Background: the slower intermediate shaft of a hoist gearbox, which drives the output wheel. All stations count from the mounting face.

- Output wheel: 71 teeth, module 2.5, 9.3° left hand, at 36 to 82 mm, 114 mm between axes
- Its own driven wheel: 128.9 mm pitch diameter, 23.7° right hand, bore 36, at 84 to 114 mm, with a 10 x 8 x 25 key
- Taper roller bearings with 25 mm bore, 16.25 mm wide, outer faces at 12 and 146 mm; a spacer stands between the rear one and the wheel
- Torque 216 N m at 133 rpm, reversing
- Runs immersed in gear oil; 2,000 shafts a year

With 2 x 114 x cos 9.3° / 2.5 = 90 teeth in the pair, the pinion has 19, right hand. Its root is 41.9 mm across. Bored for a keyed 32 mm shaft it would have 20.9 - 16 - 3.3 = 1.6 mm left over the keyway, so pinion and shaft are one piece of 16MnCr5, hobbed and case hardened.

The teeth carry 2 x 216 / 0.0481 = 9,000 N, which gives 1,470 N of thrust. The driven wheel's thrust is 2 x 216 / 0.129 x tan 23.7° = 1,470 N the other way, so almost no net thrust reaches the bearings.

The pinion is 50 mm long, 2 mm over the output wheel at each end. Its rear face is the shoulder for the driven wheel, which saves a collar. The wheel seat of 36.04 mm lies below the tooth root, so the hob runs out over it. It also gives the wheel a 0.04 mm press fit.

The model, in CadQuery:

```python
"""Second pinion shaft."""

import math
import cadquery as cq

PRESS = 0.04
N6 = 0.025
BREAK, RELIEF_WIDTH, RELIEF_DEPTH = 0.5, 2, 0.3  # chamfer of turned edges; undercut at ground shoulders
BACKLASH = 0.04  # taken off each tooth, in modules

MODULE, COUNT, WHEEL_COUNT, CENTRES = 2.5, 19, 71, 114
HELIX = math.acos(MODULE * (COUNT + WHEEL_COUNT) / 2 / CENTRES)  # the helix makes up the centre distance
PINION_START, PINION_END = 34, 84
PITCH_DIAMETER = MODULE * COUNT / math.cos(HELIX)
TIP_DIAMETER = PITCH_DIAMETER + 2 * MODULE

WHEEL_2_END = 114
SMALL_BORE, SMALL_WIDTH = 25, 16.25  # 30205
KEY_SHAFT, KEY_WIDTH, KEY_HEIGHT, KEY_LENGTH, KEY_DEPTH, KEY_AT = 36, 10, 8, 25, 5, 99  # DIN 6885 A: depth in shaft, station
SMALL_SEAT = 12
REAR_CUP = 146
SHAFT_END = REAR_CUP - 1
SHAFT_START = SMALL_SEAT + 1
FRONT_SHOULDER = SMALL_SEAT + SMALL_WIDTH
REAR_SHOULDER = WHEEL_2_END - BREAK
STEPS = [  # diameter, end
    (SMALL_BORE + N6, FRONT_SHOULDER), (32, PINION_START), (TIP_DIAMETER, PINION_END),
    (KEY_SHAFT + PRESS, REAR_SHOULDER), (SMALL_BORE + N6, SHAFT_END)]
GROOVES = [  # diameter, start of the undercuts at ground shoulders
    (SMALL_BORE - 2 * RELIEF_DEPTH, FRONT_SHOULDER - RELIEF_WIDTH),
    (KEY_SHAFT - 2 * RELIEF_DEPTH, PINION_END),
    (SMALL_BORE - 2 * RELIEF_DEPTH, REAR_SHOULDER)]


def polar(radius, angle):
    return radius * math.cos(math.radians(angle)), radius * math.sin(math.radians(angle))


def tooth_flank(angle=20):
    """Points (radius, half the tooth's angle) of an involute flank, from the root to just past the tip."""
    pitch = PITCH_DIAMETER / 2
    across = math.atan(math.tan(math.radians(angle)) / math.cos(HELIX))
    tip, root = pitch + 1.15 * MODULE, pitch - 1.25 * MODULE
    half = (math.pi / 2 - BACKLASH) / COUNT + math.tan(across) - across
    radii = [root + (tip - root) * k / 5 for k in range(6)]
    rolls = [math.acos(min(1, pitch * math.cos(across) / r)) for r in radii]
    return [(r, math.degrees(half - math.tan(roll) + roll)) for r, roll in zip(radii, rolls)]


def toothed(flank):
    """A solid gear at its station, with a tooth on +x at half width."""
    step, width = 360 / COUNT, PINION_END - PINION_START
    (root, foot), (tip, crest) = flank[0], flank[-1]
    twist = math.degrees(2 * width * math.tan(HELIX) / PITCH_DIAMETER)
    gear = cq.Workplane("XY", origin=(0, 0, PINION_START)).moveTo(*polar(root, -foot - twist / 2))
    for k in range(COUNT):
        mid = k * step - twist / 2
        gear = (
            gear.spline([polar(r, mid - a) for r, a in flank[1:]], includeCurrent=True)
            .threePointArc(polar(tip, mid), polar(tip, mid + crest))
            .spline([polar(r, mid + a) for r, a in reversed(flank[:-1])], includeCurrent=True)
            .threePointArc(polar(root, mid + step / 2), polar(root, mid + step - foot))
        )
    return gear.close().twistExtrude(width, twist)


def shaft_outline(start, steps):
    """(radius, station) along a stepped shaft, its outer corners broken."""
    radii, points = [0] + [d / 2 for d, _ in steps] + [0], []
    for before, radius, after, (_, end) in zip(radii, radii[1:], radii[2:], steps):
        foot = radius - BREAK
        points += [(foot, start), (radius, start + BREAK)] if before < foot else [(radius, start)]
        points += [(radius, end - BREAK), (foot, end)] if after < foot else [(radius, end)]
        start = end
    return points


outline = shaft_outline(SHAFT_START, STEPS)
part = (
    cq.Workplane("XZ")
    .polyline([(0, SHAFT_START), *outline, (0, SHAFT_END)])
    .close()
    .revolve(360, (0, 0, 0), (0, 1, 0))
)

for diameter, start in GROOVES:
    groove = (
        cq.Workplane("XY", origin=(0, 0, start))
        .circle(diameter / 2 + 3)
        .circle(diameter / 2)
        .extrude(RELIEF_WIDTH)
    )
    part = part.cut(groove)

keyway = (
    cq.Workplane("YZ", origin=(KEY_SHAFT / 2 - KEY_DEPTH, 0, KEY_AT))
    .slot2D(KEY_LENGTH, KEY_WIDTH, 90)
    .extrude(KEY_HEIGHT)
)
part = part.cut(keyway)

flank = tooth_flank()
gaps = (
    cq.Workplane("XY", origin=(0, 0, PINION_START))
    .circle(flank[-1][0] - 0.1)
    .extrude(PINION_END - PINION_START)
    .cut(toothed(flank))
)
result = part.cut(gaps)
```
